The rear half of a current transformer's V0 housing keeps a 660 V bar 10 mm over surfaces from the coil round it; 30,000 are needed a year. With heights from the base and depths from the joint plane, its window, centred at 51, passes an 80 x 20 bar or 50 mm cable, and the front half brings a 1.2 mm tunnel wall round that window, a rebate 1.1 wide and 1.7 deep inside its rim and 3.4 mm screw holes on 113.5 x 90.5 centres. It also holds an oval coil 119 x 90 outside, 93.2 x 64.2 inside and 18 deep on this side, two terminals 21.1 either side of centre that pass on 1.2 N m through flanges 12 wide, 15 deep and 2 thick with tops at 103.2, between hexagons 10 across flats and 7.2 mm tails, two wire saddles 12.6 wide over them that must not turn, an M3 nut under a 59.5 x 30.5 cover seated at 105.2, and two feet with 10.5 x 2.5 x 11 tongues on 60 centres at 3.8.

The joint opens into the window, so the surface path decides the shape. I run the outer half of the 2.8 mm tunnel wall on 13 mm past the joint as a sleeve over the front half's wall, with 0.2 mm of play. The path is then 1.2 + 13 = 14.2 mm.

PC-ABS V0 is injection moulded along the window's axis, with 2 mm main walls and 1 degree of draft. The window is 82.5 x 21.4 at the face and 0.7 smaller at the joint, which still clears the bar. All pockets open to the joint or the face, so the tool needs no slides.

Four curved walls, 10 mm high, cradle the coil's rim. The terminal pockets are 11.9 x 1.9, 0.1 tight each way, so the flanges cannot rattle. The screw bosses have 2.3 mm pilots, 7 mm long, for 2.9 mm thread-forming screws, and are cored out round the outside to keep the sections thin. As drawn, the 11.2 mm corner bosses stand up to 0.16 mm proud of the drafted outer wall, from 13.3 to 18 mm off the joint, and would drag in the tool. They must be trimmed flush with that wall before the tool is cut. The foot slots are 12 deep and closed off from the coil.

The part in build123d (millimetres):

```python
"""Rear case."""

from math import atan2, copysign, degrees, radians, tan
from build123d import *

WIDTH, HEIGHT, DEPTH = 125, 102, 40
FACE, AXIS = DEPTH / 2, HEIGHT / 2
CORNER_R, EDGE_R = 5.75, 0.6
WALL, DRAFT, PLAY = 2, 1, 0.1
FLOOR = FACE - WALL
SLOPE = tan(radians(DRAFT))
LIP_H, LIP_T, LIP_PLAY = 1.5, 0.9, 0.2
FRONT_TUNNEL, REAR_TUNNEL, SLEEVE_L = 1.2, 2.8, 13
BAR_80, BAR_60 = (82.5, 21.4), (62, 32.5)  # CT window for bars 80 x 20 and 60 x 30
BAR_40 = (43, 21.2)  # seat for a 40 mm bar, from the axis down
NOTCH = (11.7, 29)  # seat for the bar clamp's plate, from the axis up
CABLE_D, WINDOW_R = 53.5, 0.5
WELL_D = 8.2
WELL_PITCH = (WIDTH - 2 * CORNER_R, HEIGHT - 2 * CORNER_R)
BOSS_D = 11.2
PILOT_D, PILOT_L, PILOT_BOSS_D, RELIEF_D = 2.3, 7, 6.2, 8.6
SLOT, SLOT_PITCH, SLOT_Z = (11.3, 3.1), 60, 3.8  # for the push-in feet of the separate mounting kit
SLOT_DEPTH, SLOT_WALL = 12, 1.3
LABEL_FIELD = (42, 12)
LABEL_Z = 92
MARK, MARK_PITCH, MARK_Z = (6, 6), 58.5, 88.8  # fields for the terminal marks
SIDE_MARK, SIDE_MARK_Z = (18, 9), 10.7  # field for the primary's mark
FIELD_DEPTH = 0.4
PLINTH_W, PLINTH_D, PLINTH_TOP = 59.5, 30.5, 105.2
DECK_W, DECK_D, DECK_TOP = 27.5, 27.4, 108.4
M3_CLEAR = 3.4
EYE = (101, 72)
CORE_BUILD = 6.3
TAPE, WRAP = 0.8, 0.3  # cloth under the core's tape pads its edges
LAYER_OUT = 1.6
CRADLE_T, CRADLE_H, CRADLE_ARC, CRADLE_PLAY = 1.3, 10, 24, 0.2
WINDING_TOP = EYE[1] / 2 + CORE_BUILD + TAPE + LAYER_OUT
TERMINAL_X = 21.1
HEX_AF = 10
HEX_H = 3
FLANGE = (15, 12)
FLANGE_T = 2
TIGHT, LEAD_IN = 0.1, 0.3  # of the flange's pocket, in width and height
TERMINAL_L, TAIL_D = 11.5, 7.2
SADDLE_W = 12.6
CHEEK_X = TERMINAL_X - SADDLE_W / 2 - 2 * PLAY
CHEEK_T, CHEEK_D, CHEEK_TOP = 1.6, 12, 110
SEAL_L = 8
NUT_AF, NUT_H, CAGE_WALL = 5.5, 2.4, 1.4  # ISO 4032 M3
NUT_Z = DECK_TOP - WALL - NUT_H - PLAY / 2
UP = (Align.CENTER, Align.MIN)
DOWN = (Align.CENTER, Align.MAX)
STANDING = (Align.CENTER, Align.CENTER, Align.MIN)
SIDES = (-1, 1)
WELLS = [(i * WELL_PITCH[0] / 2, AXIS + j * WELL_PITCH[1] / 2) for i in SIDES for j in SIDES]


def body_outline(inset):
    with BuildSketch() as outline:
        with Locations((0, AXIS)):
            RectangleRounded(WIDTH - 2 * inset, HEIGHT - 2 * inset, CORNER_R - inset)
    return outline.sketch


def window_outline(grow):
    over = grow + WINDOW_R
    with BuildSketch() as outline:
        for (w, h), rise in ((BAR_80, 0), (BAR_60, 0), (BAR_40, -BAR_40[1] / 2), (NOTCH, NOTCH[1] / 2)):
            with Locations((0, AXIS + rise)):
                RectangleRounded(w + 2 * over, h + 2 * over, WINDOW_R + over)
        with Locations((0, AXIS)):
            Circle(CABLE_D / 2 + over)
        offset(amount=-WINDOW_R)  # rounds the noses of the steps
    return outline.sketch


def window_prism(grow, height=FACE, lean=DRAFT):
    """Rises from the seam and widens by lean; at the face it stands off the window by grow."""
    with BuildPart() as prism:
        extrude(window_outline(grow), height)
        draft(prism.faces().filter_by(Plane.XY, reverse=True), Plane.XY.offset(copysign(FACE, lean)), -lean)
    return prism.part


def case_form(inset):
    """Body, plinth and deck of one half, solid: the seam is z = 0 and y is up."""
    with BuildPart() as form:
        extrude(body_outline(inset), FACE - inset, taper=DRAFT)
        fillet(form.edges().group_by(Axis.Z)[-1], EDGE_R)
        for w, d, top in ((PLINTH_W, PLINTH_D, PLINTH_TOP), (DECK_W, DECK_D, DECK_TOP)):
            with BuildSketch(), Locations((0, AXIS)):
                Rectangle(w - 2 * inset, top - inset - AXIS, align=UP)
            extrude(amount=d / 2 - inset, taper=DRAFT)
    return form.part


def lip_outline(play):
    """The inner half of the outer wall at the seam. It stops short of the plinth and the corner bosses."""
    with BuildSketch() as lip:
        add(body_outline(WALL - LIP_T - play))
        add(body_outline(WALL + play), mode=Mode.SUBTRACT)
        with Locations((0, HEIGHT)):
            Rectangle(PLINTH_W + WALL - 2 * play, 3 * WALL, mode=Mode.SUBTRACT)
        with Locations(WELLS):
            Rectangle(BOSS_D + WALL - 2 * play, BOSS_D + WALL - 2 * play, mode=Mode.SUBTRACT)
    return lip.sketch


def cradle_outline():
    """Four curved walls round the coil's rim, each with a rib to its corner boss."""
    radius = WINDING_TOP + WRAP + CRADLE_PLAY + CRADLE_T / 2
    with BuildSketch() as cradle:
        for x, y in WELLS:
            centre = Vector(copysign(EYE[0] - EYE[1], x) / 2, AXIS)
            angle = degrees(atan2(y - centre.Y, x - centre.X))
            with BuildLine(mode=Mode.PRIVATE):
                arc = CenterArc(centre, radius, angle - CRADLE_ARC / 2, CRADLE_ARC)
            SlotArc(arc, CRADLE_T)
            with Locations((x, y)):
                Rectangle(CRADLE_T, (centre - (x, y)).length - radius, rotation=angle + 90, align=UP)
    return cradle.sketch


def case_half(tunnel, seat):
    face = Plane.XY.offset(FACE)
    plinth_end = Plane.XY.offset(PLINTH_D / 2 - WALL)
    with BuildPart() as half:
        add(case_form(0))
        add(case_form(WALL), mode=Mode.SUBTRACT)
        add(window_prism(tunnel))
        fillet(half.faces().filter_by_position(Axis.Z, FLOOR - PLAY, FLOOR + PLAY)[0].inner_wires()[0].edges(), WALL / 4)
        add(window_prism(0), mode=Mode.SUBTRACT)
        fillet(half.faces().sort_by(Axis.Z)[-1].inner_wires()[0].edges(), WINDOW_R / 2)

        # Cradle for the coil
        extrude(Pos(0, 0, FLOOR) * cradle_outline(), -CRADLE_H, taper=DRAFT)

        # Corner wells
        with BuildSketch(Plane.XY.offset(FLOOR)), Locations(WELLS):
            Circle(BOSS_D / 2)
        extrude(amount=-FLOOR, taper=DRAFT)
        with BuildSketch(face), Locations(WELLS):
            Circle(WELL_D / 2)
        extrude(amount=seat - FACE, taper=DRAFT, mode=Mode.SUBTRACT)

        # Foot slots, closed off from the coil
        with BuildSketch(Plane.XY.offset(FLOOR)), Locations((0, SLOT_Z)), GridLocations(SLOT_PITCH, 0, 2, 1):
            RectangleRounded(SLOT[0] + 2 * SLOT_WALL, SLOT[1] + 2 * SLOT_WALL, SLOT_WALL)
        extrude(amount=WALL - SLOT_DEPTH - SLOT_WALL, taper=DRAFT)
        with BuildSketch(face), Locations((0, SLOT_Z)), GridLocations(SLOT_PITCH, 0, 2, 1):
            Rectangle(*SLOT)
        extrude(amount=-SLOT_DEPTH, taper=DRAFT, mode=Mode.SUBTRACT)

        # Sunk fields for the label and the polarity marks
        with BuildSketch(face):
            with Locations((0, LABEL_Z)):
                Rectangle(*LABEL_FIELD)
            with Locations((0, MARK_Z)), GridLocations(MARK_PITCH, 0, 2, 1):
                Rectangle(*MARK)
            with Locations((0, SIDE_MARK_Z)):
                Rectangle(*SIDE_MARK)
        extrude(amount=-FIELD_DEPTH, mode=Mode.SUBTRACT)

        # A pocket under the plinth grips each terminal's flange on all four sides
        with BuildSketch(plinth_end), Locations((0, PLINTH_TOP - WALL / 2)), GridLocations(2 * TERMINAL_X, 0, 2, 1):
            Rectangle(FLANGE[1] + 2 * WALL, PLINTH_TOP - HEIGHT + WALL / 2 + SLOPE * plinth_end.origin.Z, align=DOWN)
        extrude(amount=WALL - PLINTH_D / 2, taper=DRAFT)
        grip = FLANGE[0] / 2
        for start, end, over, taper in ((0, LEAD_IN, LEAD_IN, 45), (0, grip, 0, 0), (grip, plinth_end.origin.Z, 0, DRAFT)):
            with BuildSketch(Plane.XY.offset(start)), Locations((0, PLINTH_TOP - WALL - FLANGE_T / 2)), GridLocations(2 * TERMINAL_X, 0, 2, 1):
                Rectangle(FLANGE[1] - TIGHT + 2 * over, FLANGE_T - TIGHT + 2 * over)
            extrude(amount=end - start, taper=taper, mode=Mode.SUBTRACT)
        with BuildSketch(Plane.XZ.offset(-PLINTH_TOP)), GridLocations(2 * TERMINAL_X, 0, 2, 1):
            RegularPolygon(HEX_AF / 2 + PLAY, 6, major_radius=False, rotation=30)
        extrude(amount=WALL + FLANGE_T / 2, mode=Mode.SUBTRACT)
        with BuildSketch(Plane.XZ.offset(-PLINTH_TOP)), GridLocations(2 * TERMINAL_X, 0, 2, 1):
            Circle(TAIL_D / 2 + 2 * PLAY)
        extrude(amount=TERMINAL_L - HEX_H, mode=Mode.SUBTRACT)

        # Cheeks on the deck stop the saddles turning, open or shut
        with BuildSketch(), Locations((0, PLINTH_TOP - WALL / 2)), GridLocations(2 * CHEEK_X - CHEEK_T, 0, 2, 1):
            Rectangle(CHEEK_T, CHEEK_TOP - PLINTH_TOP + WALL / 2, align=UP)
        extrude(amount=CHEEK_D / 2, taper=DRAFT)

        # Cage for the cover's nut, with a stop rib
        pocket = (NUT_AF + 2 * PLAY, NUT_H + 3 * PLAY)
        with BuildSketch(plinth_end), Locations((0, DECK_TOP - WALL + CAGE_WALL)):
            Rectangle(pocket[0] + 2 * CAGE_WALL, pocket[1] + 2 * CAGE_WALL, align=DOWN)
        extrude(amount=WALL - PLINTH_D / 2, taper=DRAFT)
        with BuildSketch(), Locations((0, DECK_TOP - WALL)):
            Rectangle(*pocket, align=DOWN)
        extrude(amount=DECK_D / 2 - WALL, taper=DRAFT, mode=Mode.SUBTRACT)
        with BuildSketch(plinth_end), Locations((0, NUT_Z + NUT_H / 2)):
            Rectangle(CAGE_WALL, pocket[1] + CAGE_WALL)
        extrude(amount=WALL - PLINTH_D / 2 + 0.6 * NUT_AF, taper=DRAFT)
        with BuildSketch(Plane.XZ.offset(-DECK_TOP)):
            Circle(M3_CLEAR / 2)
        extrude(amount=SEAL_L, mode=Mode.SUBTRACT)
    return half.part


with BuildPart() as case:
    # The sleeve also leads the front half on, before that meets terminals, nut and lip
    add(window_prism(REAR_TUNNEL, SLEEVE_L, -DRAFT))
    add(window_prism(FRONT_TUNNEL + LIP_PLAY), mode=Mode.SUBTRACT)
    mirror(about=Plane.XY, mode=Mode.REPLACE)
    add(case_half(REAR_TUNNEL, PILOT_L))  # its face and label repeat the front ones
    extrude(lip_outline(0), LIP_H, dir=(0, 0, -1))
    # The corners are cored out round the screws' bosses
    with BuildSketch(), Locations(WELLS):
        Circle(RELIEF_D / 2)
    extrude(amount=PILOT_L - WALL, taper=DRAFT, mode=Mode.SUBTRACT)
    with Locations(WELLS):
        Cone(PILOT_BOSS_D / 2, PILOT_BOSS_D / 2 + SLOPE * PILOT_L, PILOT_L, align=STANDING)
        Hole(PILOT_D / 2)
        Cone(PILOT_D / 2 + LEAD_IN, PILOT_D / 2, 3 * LEAD_IN, align=STANDING, mode=Mode.SUBTRACT)

result = case.part
```
